Under an outdoor switchgear box of 3 mm steel, a sheet cover closes against a foam gasket to IP54, and this part gives both a firm seat along one long side. Measured from the box's middle, the skirt's inner face stands at 111 mm and the end plates' inner faces at 488 mm; the seat lies 10 mm above the skirt's lower edge, the foam covers it from 96 to 110 mm out, and the cover's seven M6 bolts stand 103.5 mm out at a pitch of 155 mm, one of them at mid-length, and reach 7.5 mm past the seat. The mechanism is lifted in from below and reaches 94 mm out from the middle, so the way must stay free up to there; 1,200 are needed a year.

The cover needs threads and a flat seat 976 mm long, and the skirt's 3 mm sheet offers neither. Flat bar of S235, 15 x 6 mm, is sawn to 976 mm, so it fills the length between the end plates, and is welded to the skirt.

The 6 mm thickness gives each M6 bolt six pitches of thread, where the sheet alone would give three. The holes go right through, since the bolts reach 7.5 mm in. The 15 mm width runs from the skirt at 111 mm to 96 mm: it carries the whole foam strip and leaves 2 mm beside the mechanism as it is lifted in. With the holes on the bar's middle line, 4.5 mm of steel remains on each side of a thread.

The threads are cut once the box is welded, because a seam along one edge pulls so slender a bar and would shift a pitch cut beforehand. The bar is coated with the box.

CAD program (FreeCAD, mm):

```python
"""Long rim.

The origin is the middle of the seat, 103.5 mm out from the box's middle. The seat is the lower face, z = 0, and z points up into the box.
"""

import FreeCAD as App
import Part
from FreeCAD import Vector

BOX_L = 984
END_T = 4
HOOD_L = BOX_L - 2 * END_T
RIM_W = 15
RIM_T = 6
COVER_BOLT_D = 6
RIM_HOLES = [155 * k for k in range(-3, 4)]


def drill(shape, d, *places):
    """Through holes along z."""
    holes = [Part.makeCylinder(d / 2, RIM_T + 2, Vector(x, y, -1)) for x, y in places]
    return shape.cut(holes)


bar = Part.makeBox(HOOD_L, RIM_W, RIM_T, Vector(-HOOD_L / 2, -RIM_W / 2, 0))
bar = drill(bar, COVER_BOLT_D, *[(x, 0) for x in RIM_HOLES])

result = bar
Part.show(result)
```
